We need 30,000 covers a year for the underside of a micro servo. Datum: output axis, z = 0 at the base, motor toward +y; millimetres. The servo enters a 22.3 x 11.4 cut-out, with its ends at y −5.7 and 16.1.

The middle case meets the cover at z 8.6, or 6.7 beyond y 7.4. Its blades measure 9.36 across at y 7.2. Its windows, 1.05 wide at x ±4.1, have ledges at z 12.25 from y 14.9 outward, for holding this end without screws. At the other end, 1 mm screws with 1.8 heads enter upward from z 5.4 at x ±4.25, y −4.55. They run up through the middle case's columns, 2.7 across.

A board 9 wide spans y −2.6 to 15, underside z 2.2, with its corners chamfered 2.1 at the lead end and 2.2 at the motor end. Its tallest part needs 1.6 below it at x 2, y 0.65. Keep the board, and a sensor with its underside at z 10, from dropping.

Three 1.0 lead cores leave at y −5.7, under a jaw 4 wide sloping 30°, at z 3.3 where y is −4.3.

Injection-moulded PA6-GF30 with 0.8 mm walls leaves 1.4 mm under the board. The floor is relieved by another 0.25 mm beneath the tallest part.

Two hooks hold the motor end. Each is 0.85 x 0.8 mm and rises from the seam to z 13.6, with a 0.45 mm barb. The ledge starts 0.1 mm beyond the arm, so the barb bends 0.35 mm to clear it. That strains the root by about 1.5 x 0.8 x 0.35 / 5.7² = 1.3%. The barbs are nearly square underneath, so they don't slide off; a slide in the mould forms those faces. They have 0.15 mm of room past their ledges.

At the lead end, ears take the screws, and the corners below are scooped out for the heads. Ledges under the board and two 1.3 mm posts under the sensor stop 0.15 mm short. If they touched first, the seam would stay open. The posts start at z 1.6, within the sloping floor, which falls to z 1.63 at their inner edge. From z 1.7 they would overhang it by up to 0.07 mm, a small undercut.

The lead's slot ends on an anvil that slopes with the jaw and leaves 0.8 mm for the 1.0 mm cores.

CAD program (FreeCAD, mm):

```python
"""Bottom case."""

import FreeCAD as App
import Part
from FreeCAD import Vector
from math import atan2, radians, sqrt, tan

WIDTH, LENGTH, HEIGHT = 11.0, 21.8, 21.9
LEAD_END = -5.7
MOTOR_END = LEAD_END + LENGTH
CORNER_R, EDGE_R = 1.0, 0.3
WALL, DRAFT = 0.8, 0.5
EDGE_BREAK = 0.15
DECK_Z = 13.8
SEAM_HIGH, SEAM_LOW, STEP_Y, STEP_RUN, STEP_GAP = 8.6, 6.7, 7.4, 0.3, 0.15
SCREW_CLEAR = 1.1
CORNER_X, CORNER_Y, COLUMN_R, EAR_Z = 4.4, -4.7, 1.1, 5.4
CORNERS = [(side * CORNER_X, CORNER_Y) for side in (1, -1)]
SCREW_INSET = 0.15  # the long screws stand inboard of their columns' centres, to leave a wall that fills
SCREWS = [(side * (CORNER_X - SCREW_INSET), CORNER_Y + SCREW_INSET) for side in (1, -1)]
TONGUE_W = 4.0
TONGUE_GAP = 0.1
SLIT_H = 0.3
SCOOP_X, SCOOP_Y, SCOOP_R = 3.3, -3.6, 1.0
BASE_CORNER_R, BASE_CORNER_Z = 1.8, 4.5  # the motor-end corners are rounder below this height
LEAD_BEVEL, MOTOR_BEVEL, BEVEL_R = (4.8, 2.8), (1.3, 1.9), 1.0
DECK_UNDER = DECK_Z - WALL
PLAY = 0.1
HOOK_W, HOOK_T, HOOK_X, HOOK_Y, HOOK_GAP = 0.85, 0.8, 4.1, 14.8, 0.1  # two snap hooks hold the bottom case's motor end
BARB = 0.45
BARB_H = 1.2
BARB_Z = 12.4
BARB_SLOPE = 3
HOOKS = [(side * HOOK_X, HOOK_Y) for side in (1, -1)]
TONGUE_T = 1.7
ANVIL_Y = -4.3
ANVIL_Z = 2.4
CLAMP_SLOPE = 30
PROP_D, PROP_X, PROP_Y, PROP_FOOT = 1.3, 3.3, -2.75, 1.6  # the posts start within the sloping floor, to leave no undercut
STACK_ROOM = 0.15  # over the ledges and posts, so that the bottom case seats on its seam
INNER_R = 0.25
MOTOR_LONG = 10.0
POT_T = 3.0
INSULATOR_T = 0.2
BOARD_W = 9.0
BOARD_T = 0.6
BOARD_TOP = DECK_UNDER - MOTOR_LONG - INSULATOR_T
BOARD_Z = BOARD_TOP - BOARD_T
LEDGE_Y, LEDGE = (0.5, 6.0, 11.0), 0.45
BULK_AT, BULK_RELIEF = (2.0, 0.65), (2.8, 2.0, 0.25)  # the bulk capacitor, and the relief in the floor under it


def narrowing(height):
    """How far a wall leans in over this height, by the mould's draft."""
    return abs(height) * tan(radians(DRAFT))


def both_sides(right):
    """A whole plan from the corners (x, y, radius) of its right half, anticlockwise."""
    return right + [(-x, y, radius) for x, y, radius in reversed(right)]


def rectangle(x, y, width, length, radius=0.0):
    """The plan of a rectangle centred on (x, y)."""
    return [(x + i * width / 2, y + j * length / 2, radius) for i, j in ((-1, -1), (1, -1), (1, 1), (-1, 1))]


def outline(plan, z, inset=0.0):
    """The wire at z of a plan with square corners, each rounded by its radius, with all sides moved in by the inset."""
    points = [Vector(x, y, z) for x, y, radius in plan]
    bends = []
    for i, (x, y, radius) in enumerate(plan):
        back = (points[i] - points[i - 1]).normalize()
        ahead = (points[(i + 1) % len(points)] - points[i]).normalize()
        corner = points[i] + Vector(0, 0, 1).cross(back + ahead) * inset
        if radius:
            radius += -inset if back.cross(ahead).z > 0 else inset
        middle = corner - (back - ahead) * (radius * (1 - sqrt(0.5)))
        bends.append((corner - back * radius, middle, corner + ahead * radius))
    edges = []
    for i, (start, middle, end) in enumerate(bends):
        edges.append(Part.LineSegment(bends[i - 1][2], start).toShape())
        if plan[i][2]:
            edges.append(Part.Arc(start, middle, end).toShape())
    return Part.Wire(edges)


def body_outline(z, inset=0.0):
    """The plan of the three cases: round corners at the motor end, screw columns at the lead end.

    The lead-end wall between the columns is left out."""
    column, corner = (COLUMN_R - inset) * sqrt(0.5), (CORNER_R - inset) * sqrt(0.5)
    x, y = WIDTH / 2 - CORNER_R, MOTOR_END - CORNER_R
    right = [
        Vector(CORNER_X - column, CORNER_Y - column, z),
        Vector(CORNER_X + column, CORNER_Y - column, z),
        Vector(WIDTH / 2 - inset, CORNER_Y, z),
        Vector(WIDTH / 2 - inset, y, z),
        Vector(x + corner, y + corner, z),
        Vector(x, MOTOR_END - inset, z),
    ]
    points = right + [Vector(-p.x, p.y, p.z) for p in reversed(right)]
    edges = []
    for i in range(0, len(points), 3):
        edges.append(Part.Arc(points[i], points[i + 1], points[i + 2]).toShape())
        edges.append(Part.LineSegment(points[i + 2], points[(i + 3) % len(points)]).toShape())
    return Part.Wire(edges)


def drafted(plan, start, end):
    """A prism on the plan that narrows by the mould's draft from z = start to z = end."""
    return Part.makeLoft([outline(plan, start), outline(plan, end, narrowing(end - start))], True, True)


def across(*points, reach=2 * WIDTH):
    """A side profile (y, z), drawn right through the body's width."""
    corners = [Vector(-reach, y, z) for y, z in points]
    return Part.Face(Part.makePolygon(corners + corners[:1])).extrude(Vector(2 * reach, 0, 0))


def below_seam(gap=0.0):
    """All that lies under the stepped seam between the middle and bottom cases."""
    return across((-LENGTH, -HEIGHT), (2 * LENGTH, -HEIGHT), (2 * LENGTH, SEAM_LOW), (STEP_Y - gap, SEAM_LOW), (STEP_Y - STEP_RUN - gap, SEAM_HIGH), (-LENGTH, SEAM_HIGH))


def slit(z, depth):
    """The narrow gap between the screw columns, under a seam of the lead-end wall."""
    gap = Part.makeBox(2 * CORNER_X, 2 * depth, SLIT_H, Vector(-CORNER_X, LEAD_END - depth, z - SLIT_H))
    for x, y in CORNERS:
        gap = gap.cut(Part.makeCylinder(COLUMN_R + PLAY, 3 * SLIT_H, Vector(x, y, z - 2 * SLIT_H)))
    return gap


def barb_height(out):
    """The height of a barb's sloping underside, this far out from the hook's arm."""
    return BARB_Z + out * tan(radians(BARB_SLOPE))


def clamp_height(y):
    """The height at y of the anvil's sloping face."""
    return ANVIL_Z + (y - ANVIL_Y) * tan(radians(CLAMP_SLOPE))


def base_profile(wall=0.0):
    """The side view of the base, with its two bevels."""
    (lead_run, lead_rise), (motor_run, motor_rise) = LEAD_BEVEL, MOTOR_BEVEL
    lead = LEAD_END + lead_run + wall * tan(atan2(lead_rise, lead_run) / 2)
    motor = MOTOR_END - motor_run - wall * tan(atan2(motor_rise, motor_run) / 2)
    slab = across((lead, wall), (motor, wall), (motor + 3 * motor_run, wall + 3 * motor_rise), (motor + 3 * motor_run, HEIGHT), (lead - 2 * lead_run, HEIGHT), (lead - 2 * lead_run, wall + 2 * lead_rise))
    bends = [e for e in slab.Edges if e.BoundBox.ZMax < wall + 0.01 and e.BoundBox.XLength > WIDTH]
    return slab.makeFillet(BEVEL_R + 0.2 - wall, bends)


def bottom_skin():
    """The bottom case as a solid."""
    plan = both_sides([
        (SCOOP_X, LEAD_END, EDGE_R + 0.1),
        (SCOOP_X, SCOOP_Y, SCOOP_R),  # the recess for a long screw's head
        (WIDTH / 2, SCOOP_Y, EDGE_R + 0.1),
        (WIDTH / 2, MOTOR_END, BASE_CORNER_R),
    ])
    skin = drafted(plan, SEAM_HIGH, -1).common(base_profile())
    # The rim of the base, without the smooth edges that run across its full width
    rim = [e for e in skin.Edges if e.BoundBox.ZMax < LEAD_BEVEL[1] + 0.1 and e.BoundBox.XLength < WIDTH - 2]
    skin = skin.makeFillet(INNER_R, rim)
    # The ears for the long screws, and the full corners at the motor end
    inset = narrowing(SEAM_HIGH - BASE_CORNER_Z)
    ears = Part.makeLoft([body_outline(SEAM_HIGH), body_outline(BASE_CORNER_Z, inset)], True, True)
    lead_wall = across((LEAD_END, SEAM_HIGH), (LEAD_END + WALL, SEAM_HIGH), (LEAD_END + WALL, BASE_CORNER_Z), (LEAD_END + inset, BASE_CORNER_Z), reach=CORNER_X)
    ears = ears.fuse(lead_wall).removeSplitter()
    ears = ears.cut(across((-LENGTH, 0), (0, 0), (0, EAR_Z), (-LENGTH, EAR_Z)))
    return skin.fuse(ears).removeSplitter()


def bottom_room():
    """The inside of the bottom case, with the slot for tongue and lead, as a list of shapes to cut away."""
    side_x = WIDTH / 2 - WALL
    hook_x = HOOK_X + WALL - (HOOK_W / 2 + WALL + HOOK_GAP)
    hook_y = HOOK_Y - HOOK_T - HOOK_GAP
    plan = both_sides([
        (SCOOP_X - WALL, LEAD_END + WALL, 0),
        (SCOOP_X - WALL, SCOOP_Y + WALL, SCOOP_R + WALL),
        (side_x, SCOOP_Y + WALL, 0),
        (side_x, hook_y, EDGE_R),
        (hook_x, hook_y, EDGE_R),
        (hook_x, MOTOR_END - WALL, EDGE_R),
    ])
    room = drafted(plan, SEAM_HIGH, 0).common(base_profile(WALL))
    room = room.makeFillet(INNER_R, [e for e in room.Edges if e.BoundBox.ZMax < BOARD_Z and abs(e.CenterOfMass.x) > BOARD_W / 2 and e.Length > LENGTH / 2])
    # Ledges stand just under the board's edges, to keep it from dropping
    for side in (1, -1):
        for y in LEDGE_Y:
            room = room.cut(Part.makeBox(2 * LEDGE, WALL, BOARD_Z, Vector(side * BOARD_W / 2 - LEDGE, y - WALL / 2, -STACK_ROOM)))
    # The floor is relieved under the bulk capacitor
    relief = Part.Face(outline(rectangle(*BULK_AT, *BULK_RELIEF[:2], EDGE_R), WALL - BULK_RELIEF[2])).extrude(Vector(0, 0, 2 * BULK_RELIEF[2]))
    # The slot ends on the clamp's anvil
    slot = drafted(rectangle(0, LEAD_END, TONGUE_W + 2 * TONGUE_GAP, 2 * (TONGUE_T + WALL)), SEAM_HIGH, 0)
    slot = slot.cut(across((ANVIL_Y, -1), (0, -1), (0, clamp_height(0)), (ANVIL_Y, ANVIL_Z)))
    bores = [Part.makeCylinder(SCREW_CLEAR / 2, SEAM_HIGH - EAR_Z, Vector(x, y, EAR_Z)) for x, y in SCREWS]
    return [room, relief, slot, slit(SEAM_HIGH, WALL)] + bores


case = bottom_skin().common(below_seam(STEP_GAP))
for space in bottom_room():
    case = case.cut(space)

# Two hooks snap into the middle case at the motor end
back, tip = HOOK_Y - HOOK_T, BARB_Z + BARB_H
hook_side = across((back, SEAM_LOW), (HOOK_Y, SEAM_LOW), (HOOK_Y, BARB_Z), (HOOK_Y + BARB, barb_height(BARB)), (HOOK_Y + BARB, barb_height(BARB) + EDGE_BREAK), (HOOK_Y - 0.1, tip), (back, tip))
hooks = [drafted(rectangle(x, y, HOOK_W, 2 * HOOK_T), SEAM_LOW, tip).common(hook_side) for x, y in HOOKS]

# Two posts keep the sensor from dropping, and locate on the middle case's screw columns so that the hooks stay engaged
posts = []
prop_top = DECK_UNDER - POT_T - STACK_ROOM
prop_h = prop_top - PROP_FOOT
for x in (PROP_X, -PROP_X):
    post = Part.makeCone(PROP_D / 2, PROP_D / 2 - narrowing(prop_h), prop_h, Vector(x, PROP_Y, PROP_FOOT))
    posts.append(post.makeFillet(EDGE_BREAK, [e for e in post.Edges if e.BoundBox.ZMin > prop_top - 0.01]))

result = case.multiFuse(hooks + posts).removeSplitter()
Part.show(result)
```
